At the bottom of a pinball field, lost balls drop through a drain. We want a cover over it that keeps an 11 mm ball from bouncing out, and that survives a child's hand pressing on it.

Datum: the far face of the cross rail for y, positive into the field; x from the cover's middle; heights from the playfield.

- The drain is 15 wide, centred at x +3, and reaches to y 15.5.
- The cross rail runs from y −8 to 0 and is 15 high. It is the only place to fix the cover: two 1.4 mm brads at x ±5, y −4. Don't project past its near face.
- Two round-topped rails, 13 high, come in from both sides. Their crests pass through x ±17.5, y 5.6 and rise outward at 39°.

Balls arrive between the rails. Used indoors, 10,000 a year.

Fixed at one edge, the cover is a cantilever, so it needs a stiff rim and something to land on. It is drawn as an oval of 35 × 28 mm from 0.6 mm DC01 steel, then trimmed and painted. It reaches to y 18.5, 3 mm past the drain.

The rim turns down, away from fingers, and makes the cover 2.4 mm deep. Its lower edge is then 15 + 0.6 − 2.4 = 13.2 mm above the playfield. That clears the ball by 2.2 mm and the two rails by 0.2 mm. When a hand presses, the rim's sides touch the crests almost at once, and the brads no longer carry the load alone.

Where the cover lies on the cross rail a rim would hold it up. There it is trimmed away, from 0.5 mm in front of the rail's face, which leaves a flat tab that ends 0.5 mm inside the near face. Two 1.8 mm holes in it take the brads.

The part in CadQuery (millimetres):

```python
"""Drain shield.

The origin is the oval's centre on the underside of the crown: 4.5 mm beyond the cross rail's far face
and 15 mm above the playfield. FIELD_Y and DRAIN_SHIELD_Y count from the front of the board.
"""

import cadquery as cq

FIT = 0.2  # from the rim's bend to the tab's edge
RUN = 0.5  # from the cross rail's far face to the rim
WALL = 8
FIELD_Y = 52  # near edge of the playfield, against the cross rail
NAIL_HOLE = 1.8
RIM_H = 2.4
SHIELD_W = 35
SHIELD_H = 26
DRAIN_SHIELD_H, DRAIN_SHIELD_Y, DRAIN_NAILS_X = 28, 56.5, (-5, 5)
DRAIN_T, DRAIN_R = 0.6, 1.8  # sheet, and outer radius of the rim's bend
DRAIN_HOLES = [(x, FIELD_Y - WALL / 2 - DRAIN_SHIELD_Y) for x in DRAIN_NAILS_X]


def dome(width, length, top, depth, radius):
    """A round or oval solid that hangs from z = top, with its upper edge rounded."""
    return (
        cq.Workplane("XY", origin=(0, 0, top - depth))
        .ellipse(width / 2, length / 2)
        .extrude(depth)
        .edges(">Z")
        .fillet(radius)
    )


def pressing(width, length, depth, radius, thickness, holes, hole_d=NAIL_HOLE):
    """A drawn shell, open downward; z = 0 is the underside of its crown."""
    shell = dome(width, length, thickness, depth, radius).cut(
        dome(width - 2 * thickness, length - 2 * thickness, 0, depth, radius - thickness)
    )
    return shell.cut(cq.Workplane("XY").pushPoints(holes).circle(hole_d / 2).extrude(thickness))


DRAIN_SHIELD = (SHIELD_W, DRAIN_SHIELD_H, RIM_H, DRAIN_R, DRAIN_T)

# no rim where it lies on the cross rail
rim_cut = (
    cq.Workplane("XY", origin=(0, 0, -RIM_H))
    .center(0, FIELD_Y + RUN - DRAIN_SHIELD_Y - SHIELD_H / 2)
    .rect(SHIELD_W, SHIELD_H)
    .extrude(2 * RIM_H)
    .cut(
        cq.Workplane("XY", origin=(0, 0, -RIM_H))
        .ellipse(SHIELD_W / 2 - DRAIN_R - FIT, DRAIN_SHIELD_H / 2 - DRAIN_R - FIT)
        .extrude(2 * RIM_H)
    )
)

result = pressing(*DRAIN_SHIELD, DRAIN_HOLES).cut(rim_cut)
```
